A robot's forearm ends in a fork, and a toothed belt runs along the outside of one beam. It needs a lid that keeps spatter out and fingers off.

Coordinates are (forward, up) from the wrist's bend axis; heights are from the beam's machined face.

1. Pulleys 42 mm across turn at (0, 0) and (−303, 62). The second can shift 3 mm either way along the belt.
2. The highest turning part, a screw head at (0, 0), stands 25 mm out. A fixed case 85 mm across stands 7 mm out round the same point.
3. M4 threads: (−375, −26.5), (−262, 0.5), (−140, −22.5), (−50, −42), (35, −41.5), (39, 37.5), (−30, 57), (−135, 74), (−240, 91), (−373, 72).
4. A 1 mm rubber gasket is squeezed to 0.8 mm.
5. The wrist enters narrow frames and may knock against them: 45 mm out at most.
6. 400 a year, IP54.
7. Round its hollow, the beam's face offers a rim 6 mm wide to seal on, with a 13 mm boss round each thread. The rim's outer corners are (−384, −38), (−268, 0), (55, −69.5), (55, 48), (−355, 115) and (−384, 62), rounded to 14, 130, 50, 46, 56 and 40 mm.

Knocks and spatter rule out thin sheet, and the long curved outline would be hard to fold. I cast the cover in aluminium A356, in sand, rim down over a core, and paint it.

Depth follows from the screw head on the bend axis. The inside stands 26.5 mm from the beam's face, so 1.5 mm stays free over the head. With a 4.5 mm top the cover ends 31 mm out, and 34 mm at its raised rear end, inside the 45 mm allowed.

The side walls are about 5 mm thick, with 1.5° of draft outside and 3° inside. A 13 mm radius on the outer edge lets the wrist slide off a frame it touches.

Ten 17 mm bosses stand inside the rim and pass the M4 screws. Their heads sit in 12 mm pockets, 9 mm above the beam's face, so nothing projects. Only the rim, these seats and the screw holes are machined.

The model, in CadQuery:

```python
"""J5 belt cover. x is forward and z up from J5, the wrist's bend axis; y runs across the fork from its middle.
The beam's face lies at y = -76, and the cover stands out from it toward -y. s = 1 would give the other beam's cover."""

import math
import cadquery as cq


def toward(length, angle, origin=(0, 0)):
    return origin[0] + length * math.cos(math.radians(angle)), origin[1] + length * math.sin(math.radians(angle))


def inset(corners, step, least=1):
    """The outline moved inward by step; it runs counter-clockwise."""
    moved = []
    for a, b, c in zip(corners[-1:] + corners, corners, corners[1:] + corners[:1]):
        before, after = math.atan2(b[1] - a[1], b[0] - a[0]), math.atan2(c[1] - b[1], c[0] - b[0])
        turn = math.remainder(after - before, math.tau)
        moved.append((*toward(step / math.cos(turn / 2), math.degrees(before + turn / 2) + 90, b), max(b[2] - math.copysign(1, turn) * step, least)))
    return moved


DRAFT = 1.5
STOCK = 3  # on cast faces that are machined
OVERCUT = 12  # a cut clears all stock this far above its face
GASKET_GAP = 0.8
CLEAR = {3: 3.4, 4: 4.5, 5: 5.5, 6: 6.6, 8: 9, 10: 11, 12: 13.5, 16: 18}
COVER_WALL = 6
WRIST_COVER = [(-384, -38, 14), (-268, 0, 130), (55, -69.5, 50), (55, 48, 46), (-355, 115, 56), (-384, 62, 40)]
FORK_SIDE = 76
COVER_TOP = 107
COVER_RIM, COVER_SEAT, COVER_EDGE = FORK_SIDE + GASKET_GAP, 85, 13
COVER_RISE, COVER_RAMP = 3, (-243, -238)  # each cover stands higher at its rear end
COVER_SCREWS = [(-375, -26.5), (-262, 0.5), (-140, -22.5), (-50, -42), (35, -41.5), (39, 37.5), (-30, 57), (-135, 74), (-240, 91), (-373, 72)]


def outline(corners):
    sketch = cq.Sketch().face(cq.Wire.makePolygon([cq.Vector(x, z, 0) for x, z, _ in corners], close=True))
    for x, z, r in corners:
        sketch = sketch.vertices(cq.selectors.NearestToPointSelector((x, z, 0))).fillet(r).reset()
    return sketch


def prism(corners, start, end, taper, edge):
    """An outline raised toward -y from one level to another, with draft, and with its far edge rounded."""
    return (
        cq.Workplane("XZ", origin=(0, -start, 0))
        .placeSketch(outline(corners))
        .extrude(end - start, taper=taper)
        .faces("<Y")
        .edges()
        .fillet(edge)
    )


def boss(start, end, spot, d, taper=2):
    """A round cast boss, d across at its end."""
    height = start - end
    return cq.Solid.makeCone(
        d / 2, d / 2 + height * math.tan(math.radians(taper)), height,
        cq.Vector(spot[0], -end, spot[1]), cq.Vector(0, -1, 0),
    )


def cover_step(level, shift):
    rear, front = (x - shift for x in COVER_RAMP)
    return (
        cq.Workplane("XY", origin=(0, 0, -100))
        .polyline([(rear, -(level + COVER_RISE + 1)), (front, -level), (80, -level), (80, -(level + COVER_RISE + 1))])
        .close()
        .extrude(240)
    )


def wrist_cover_skin():
    return prism(WRIST_COVER, COVER_RIM - STOCK, COVER_TOP + COVER_RISE, DRAFT, COVER_EDGE).cut(cover_step(COVER_TOP, 0))


def wrist_cover_core():
    rim = COVER_RIM - STOCK
    core = prism(inset(WRIST_COVER, COVER_WALL - 1), rim, COVER_TOP + COVER_RISE - 4.5, 3, 7).cut(cover_step(COVER_TOP - 4.5, 1))
    for spot in COVER_SCREWS:
        core = core.cut(cq.Workplane(obj=boss(COVER_TOP + COVER_RISE, rim, spot, 17, 3)))
    return core


s = -1

cover = wrist_cover_skin().cut(wrist_cover_core())

# rim
cover = cover.cut(cq.Workplane("XZ", origin=(0, -COVER_RIM, 0)).rect(1000, 1000).extrude(-(STOCK + OVERCUT)))

# screw seats
seats = cq.Workplane("XZ", origin=(0, -COVER_SEAT, 0)).pushPoints(COVER_SCREWS)
cover = cover.cut(seats.circle(12 / 2).extrude(COVER_TOP + COVER_RISE + OVERCUT - COVER_SEAT))

# screws
screws = cq.Workplane("XZ", origin=(0, -(COVER_RIM - 1), 0)).pushPoints(COVER_SCREWS)
cover = cover.cut(screws.circle(CLEAR[4] / 2).extrude(COVER_SEAT - COVER_RIM + 1))

result = cover if s < 0 else cover.mirror("XZ")
```
